- Closes the back of a camera gimbal's motor housing, and holds the rear bearing and the encoder's reader.
- Datum: the housing's front face, with z toward the back.
- Housing: ends at z = 33, 48 mm across, bore 40.05 mm. Four M2 threads on a 44 mm circle.
- Bearing: 17 x 26 x 5 mm, back face at z = 38, where a screwed cover follows.
- Reader: a ring 36 mm across and 1.5 thick, bore 20. It must stand 0.5 mm from the encoder ring, whose face is at z = 30.
- This bearing locates the shaft. It is pushed forward by a 40 N preload and, on the upright axis, by 4.3 kg of camera and gimbal at 2 g.
- The motor's air gap is 0.4 mm, so the bearing must run true to the housing.
- 120 a year.

What matters most here is that the bearing runs true to the housing. So I turn the 26 mm bearing seat and the 40 mm spigot in one chucking, from 7075 bar. The spigot enters the housing by 2 mm, and the flange matches its 48 mm.

The bearing is pushed forward with 40 + 4.3 x 9.81 x 2 = 124 N. A shoulder 1 mm thick, with a 23.5 mm bore, takes that. Sheared round 26 mm it sees only 124 / 82 = 1.5 MPa. The cover behind keeps the bearing from backing out.

The reader lies against the shoulder's other side, in a register 36.1 mm wide and 1 mm deep. Its back is then at z = 32 and its front at 30.5, which sets the 0.5 mm gap without shims. Four 2.2 mm holes let the cover's screws pass through into the housing, so one set of screws holds both pieces.

The part in build123d (millimetres):

```python
"""Drive cap."""

import math
from collections import namedtuple
from build123d import *

Z = Vector(0, 0, 1)
UP = (Align.CENTER, Align.CENTER, Align.MIN)
PITCH = {2: 0.4, 3: 0.5, 4: 0.7, 5: 0.8, 6: 1.0}
SEAT_PRESS = 0.012
Hole3D = namedtuple("Hole3D", "kind at along d depth through sink")


def polar(r, angle):
    return r * math.cos(math.radians(angle)), r * math.sin(math.radians(angle))


def circle_of(d, count=4, first=45):
    return [polar(d / 2, first + k * 360 / count) for k in range(count)]


def drilled(at, along, d, depth, through=True, sink=0):
    return Hole3D("drill", Vector(at), along, d, depth, through, sink)


HOUSING_D = 48
HOUSING_L = 33
SPIGOT_L = 2
BEARING_D = 26
BEARING_W = 5
SHOULDER_D = 23.5
STACK_D = 40
CAP_END = 38
READER_D = 36
READER_SEAT = HOUSING_L - 1
CAP_SCREWS = circle_of(44)
CAP_HOLES = [drilled((x, y, CAP_END), -Z, 2.2, CAP_END - HOUSING_L) for x, y in CAP_SCREWS]


def outline(corners, plane=Plane.XY):
    """A sketch through corners (x, y, radius); the radius may be left off."""
    with BuildSketch(plane) as sketch:
        Polygon(*[c[:2] for c in corners], align=None)
        for radius in sorted({c[2] for c in corners if len(c) > 2 and c[2]}):
            spots = [c[:2] for c in corners if c[2:] == (radius,)]
            fillet([v for v in sketch.vertices() if any(math.dist((v.X, v.Y), p) < 1e-4 for p in spots)], radius)
    return sketch.sketch


def spin(corners, mode=Mode.ADD):
    """Revolves corners (radius, z) about the z axis."""
    revolve(outline(corners, Plane.XZ), Axis.Z, mode=mode)


def cut_holes(holes):
    for hole in holes:
        with Locations(Plane(hole.at, z_dir=hole.along)):
            Cylinder(hole.d / 2, hole.depth, align=UP, mode=Mode.SUBTRACT)
            if hole.kind == "tap" and not hole.through:  # the core drill goes three pitches deeper
                Cylinder((hole.d - PITCH[hole.d]) / 2, hole.depth + 3 * PITCH[hole.d], align=UP, mode=Mode.SUBTRACT)
            if hole.kind == "ream" and not hole.through:  # the drill's point
                with Locations((0, 0, hole.depth)):
                    Cone(hole.d / 2, 0, 0.3 * hole.d, align=UP, mode=Mode.SUBTRACT)
            if hole.sink:
                Cone(hole.sink / 2, hole.d / 2, (hole.sink - hole.d) / 2, align=UP, mode=Mode.SUBTRACT)


SEAT_R = (BEARING_D - SEAT_PRESS) / 2
CAP_OUT = [(STACK_D / 2 - 0.3, HOUSING_L - SPIGOT_L), (STACK_D / 2, HOUSING_L - SPIGOT_L + 0.3), (STACK_D / 2, HOUSING_L), (HOUSING_D / 2, HOUSING_L), (HOUSING_D / 2, CAP_END - 0.3), (HOUSING_D / 2 - 0.3, CAP_END)]
CAP_IN = [(READER_D / 2 + 0.05, HOUSING_L - SPIGOT_L), (READER_D / 2 + 0.05, READER_SEAT), (SHOULDER_D / 2, READER_SEAT),
          (SHOULDER_D / 2, CAP_END - BEARING_W), (SEAT_R, CAP_END - BEARING_W), (SEAT_R, CAP_END - 0.3), (SEAT_R + 0.3, CAP_END)]

with BuildPart() as part:
    spin([*CAP_OUT, *reversed(CAP_IN)])
    cut_holes(CAP_HOLES)

result = part.part
```
